Three push buttons work the menu on a rack unit's display, which makes 12,000 a year. Each passes a finger's push to a small switch on the board behind.

Heights are from the rear face of the front frame, outward positive. The frame is 2.5 thick and has a 7.2 round hole for each button, 12 apart. The switch's plunger is on the hole's axis, 3.5 across, with its top at -4.5. The switch's body starts at -10.5. The plunger travels 0.25 at 3.4 N, has its own stop and springs back by itself.

The button must not fall out when the unit is turned over, or rattle down off the plunger. It is set on the plunger before the frame goes over it. Same fire class as the frame: V0.

The switch already supplies the spring and the stop, so the button is one loose moulding in PC-ABS V0, round so that it needn't be turned to fit.

It is 6.5 across in the 7.2 hole, 0.35 free all round, and stands 1.5 proud of the frame. That leaves plenty to press with only 0.25 of travel.

A socket 3.7 across and 3 deep slips over the plunger, which pushes on a ledge inside. The lower end stays 3 above the switch's body, so the plunger's own stop is reached first.

A collar 8.9 across sits 0.5 behind the frame and can't pass the hole. If the unit is turned over, the button slides 0.5 and still has 2.5 of socket on the plunger.

Above the ledge the middle is cored out. The walls are then about 1.2 to 2 thick, so the top face is less likely to sink.

CAD program (FreeCAD, mm):

```python
"""Button. It sits loosely on the switch's plunger, and its collar keeps it under the bezel."""

import FreeCAD as App
import Part
from FreeCAD import Vector

BEZEL_T = 2.5
CONTROL_Z = -14
BUTTON_D = 6.5
COLLAR = 1.2
PLUNGER_D = 3.5
PLUNGER_H = 9.5
BEZEL_PLAY = 0.5  # between the button's collar and the bezel, which is the front frame


def turned(*profile):
    """A round piece from its half section: radius, z."""
    points = [Vector(radius, 0, z) for radius, z in profile]
    face = Part.Face(Part.makePolygon(points + points[:1]))
    return face.revolve(Vector(0, 0, 0), Vector(0, 0, 1), 360)


r, top, seat, socket = BUTTON_D / 2, BEZEL_T + 1.5, CONTROL_Z + PLUNGER_H, PLUNGER_D / 2 + 0.1
over, under = -BEZEL_PLAY, -BEZEL_PLAY - COLLAR

result = turned((0, top), (r - 0.6, top), (r - 0.1, top - 0.5), (r, over), (r + COLLAR, over), (r + COLLAR, under), (r, under), (r - 0.2, seat - 3),
              (socket, seat - 3), (socket, seat), (socket - 0.5, seat), (socket - 0.6, top - 1.8), (0, top - 1.8))
Part.show(result)
```
